Design the lid over the batteries and flight electronics of a firefighting drone. Crews open it between flights to change packs.

Measure from the centre of the deck's top face, z up, nose toward -y, in mm.

- The deck is a square, 464 across, with its corners cut to leave four long sides of 302; the cut corners lie 542 apart. A foam gasket 8 wide and 6 high runs along its edge. The closed lid squeezes the gasket to 4.
- Strapped packs reach z 94 within x ±141 and y -27 to 171. Leave at least 15 above them.
- Two hinges at the rear take M3 screws at x ±75.5 and ±104.5, 20 up the wall from the rim. A latch at the front takes M3 at x ±14.5, 42 up.
- Rotor tips pass 348 from the centre; stay within 320. A mast base reaches in to x 273 on the left.
- Rain, hose water and nearby flames.
- 60 a year.

This is a large, light shell that must shed water and resist flame. An injection mould of this size can't be paid back by 60 lids a year, so I vacuum form PC-ABS V0 over a raised tool, then trim and drill it.

The wall is 1.5 mm. The rim is 462 mm across flats, so its edge lands on the gasket. The lower wall leans in by 5.7° up to a shoulder 70 mm above the rim; the upper faces slope further. Everything narrows upward, so the shell lifts off its tool.

The roof is arched to a 520 mm radius, because a flat sheet this thin would drum. A trough 152 mm wide runs fore and aft along it. The trough's floor is flat for 231 mm and only its sloping sides stiffen it, so it can still drum; a self-adhesive damping pad under it, rated V0 like the sheet, will quiet that. There is about 50 mm over the middle of the packs, under the trough, and 18 mm at their rear corners, where the lid slopes in. Outside edges have 14 mm radii, which keep the sheet from thinning sharply there. Only the trough's brims are drawn sharp; they bend by about 35°, so easing them by hand on the tool is enough. The corners reach 275 mm from the centre, well inside the rotor tips.

The part in FreeCAD (millimetres):

```python
"""Canopy."""

import math
import FreeCAD as App
import Part
from FreeCAD import Vector

CLEAR = {3: 3.4, 4: 4.5, 5: 5.5, 6: 6.6}
ARM_Z = 665
PLATE_T, PLATE_GAP = 2, 52
UPPER_Z = ARM_Z + PLATE_GAP / 2
DECK_Z = UPPER_Z + PLATE_T
CANOPY_WALL = 1.5
CANOPY = [(DECK_Z + 4, 231, 151), (767, 224, 147), (860, 140, 94)]
BODY_HALF = CANOPY[0][1]
ROOF_Z, ROOF_R, CANOPY_BLEND = 851, 520, 14
TROUGH_Z, TROUGH_HALF, TROUGH_SLOPE = 838, 76, 35
CANOPY_LEAN = math.degrees(math.atan2(CANOPY[0][1] - CANOPY[1][1], CANOPY[1][0] - CANOPY[0][0]))
COVER_SCREW_X = 14.5
HINGE_X = 90
HINGE_SCREW = (COVER_SCREW_X, 20)
LATCH_SCREW = (COVER_SCREW_X, 42)
REAR = App.Placement(Vector(0, 0, 0), App.Rotation(Vector(0, 0, 1), 180))
CANOPY_FRONT = App.Placement(Vector(0, -BODY_HALF, 0), App.Rotation(Vector(1, 0, 0), 90 - CANOPY_LEAN))
HINGE_HOLES_X = [s * HINGE_X + t * HINGE_SCREW[0] for s in (-1, 1) for t in (-1, 1)]
CANOPY_HOLES = [REAR * CANOPY_FRONT * App.Placement(Vector(x, HINGE_SCREW[1], 0), App.Rotation()) for x in HINGE_HOLES_X]
CANOPY_HOLES += [CANOPY_FRONT * App.Placement(Vector(s * LATCH_SCREW[0], LATCH_SCREW[1], 0), App.Rotation()) for s in (-1, 1)]


def octagon(half, side, z, inset=0):
    """A square with its corners cut."""
    half, side = half - inset, side - inset * math.tan(math.radians(22.5))
    points = [(half, -side), (half, side), (side, half), (-side, half), (-half, side), (-half, -side), (-side, -half), (side, -half)]
    return Part.makePolygon([Vector(x, y, z) for x, y in points + points[:1]])


def canopy_form(inset):
    """The canopy's solid form, inset by a wall for its inside; the rim is at z = 0."""
    rim = CANOPY[0][0]
    lean, shoulder = math.radians(CANOPY_LEAN), math.atan2(CANOPY[1][1] - CANOPY[2][1], CANOPY[2][0] - CANOPY[1][0])
    mitre = inset / math.cos((shoulder - lean) / 2)
    shifts = [
        (inset / math.cos(lean), 0),
        (mitre * math.cos((shoulder + lean) / 2), mitre * math.sin((shoulder + lean) / 2)),
        (inset / math.cos(shoulder), 0),
    ]  # in and down
    sections = [octagon(half, side, z - rim - down, inward) for (z, half, side), (inward, down) in zip(CANOPY, shifts)]
    form = Part.makeLoft(sections, True, True)

    roof = Part.makeCylinder(ROOF_R - inset, 600)
    roof.Placement = App.Placement(Vector(-300, 0, ROOF_Z - rim - ROOF_R), App.Rotation(Vector(0, 1, 0), 90))
    form = form.common(roof)
    form = form.makeFillet(CANOPY_BLEND - inset, [e for e in form.Edges if e.CenterOfMass.z > 1])

    floor = TROUGH_Z - rim - inset
    half = TROUGH_HALF + inset * math.tan(math.radians(TROUGH_SLOPE / 2))
    flare = 30 / math.tan(math.radians(TROUGH_SLOPE))
    points = [(-half, floor), (half, floor), (half + flare, floor + 30), (-half - flare, floor + 30)]
    profile = Part.makePolygon([Vector(x, -300, z) for x, z in points + points[:1]])
    trough = Part.Face(profile).extrude(Vector(0, 600, 0))
    # the two long edges of the trough's floor
    bends = [e for e in trough.Edges if abs(e.CenterOfMass.y) < 1 and e.CenterOfMass.z < floor + 1]
    trough = trough.makeFillet(CANOPY_BLEND + inset, bends)
    return form.cut(trough)


canopy = canopy_form(0).cut(canopy_form(CANOPY_WALL))
for place in CANOPY_HOLES:
    hole = Part.makeCylinder(CLEAR[3] / 2, 10, Vector(0, 0, -5))
    canopy = canopy.cut(hole.transformed(place.toMatrix()))

result = canopy
Part.show(result)
```
